In a microscope's focus drive, a thin tube on the main axis must turn together with a gear carrier. A wheel lies between them, so something has to reach across it.

Datum: the carrier's flat face, z = 0, with the main axis at x = y = 0.
- Tube: brass, 5.2 mm outside, on the axis. It ends at z = 1.5.
- Carrier: M3 threads at y = +21.5 and -21.5. Its face is open inside a 37 mm circle.
- Below, the wheel's face lies at z = -0.1. Above, gears turn from z = 1.6 upward.
- A pinion 7.2 mm across passes through this gap at x = 14.4.
- Posts 7.6 mm across stand on the carrier at x = 10.75, y = ±18.6.
- The surrounding knob has an inner radius of 27 mm.
- Torque: up to 0.8 N m, either way.
- 2,000 a year.

The gap is 1.7 mm high, so a flat strip is the natural shape. At 1.5 mm thick it keeps 0.1 mm to the gears above and 0.1 mm to the wheel below.

It is cut by laser from C260 brass sheet and tumbled. Brass takes silver solder well, and the tube is brass too. The 5.3 mm hole leaves 0.05 mm a side for the solder. The joint covers π x 5.2 x 1.5 = 24.5 mm². At 0.8 N m it carries 800 / 2.6 = 308 N, a shear of 12.6 MPa.

The bar is 50 mm long, which puts 3.5 mm between the middle of each 3.2 mm screw hole and the end. The screws share the torque at 43 mm apart, so each takes only 19 N. The width of 9 mm leaves 2.4 mm to the posts and more to the pinion. With corners of 2 mm radius the ends reach 25.1 mm from the axis, inside the knob's 27 mm.

CAD program (CadQuery, mm):

```python
"""Link bar."""

import cadquery as cq

LINK_D = 5.2
LINK_BAR = (9, 50, 1.5)
KNOB_SCREW_R = 21.5

LINK_SCREWS = [(0, -KNOB_SCREW_R), (0, KNOB_SCREW_R)]

wide, long, thick = LINK_BAR
result = (
    cq.Workplane("XY")
    .box(wide, long, thick, centered=(True, True, False))
    .edges("|Z")
    .fillet(2)
    .workplane(origin=(0, 0, 0))
    .circle(LINK_D / 2 + 0.05)
    .cutThruAll()
    .pushPoints(LINK_SCREWS)
    .circle(1.6)
    .cutThruAll()
)
```
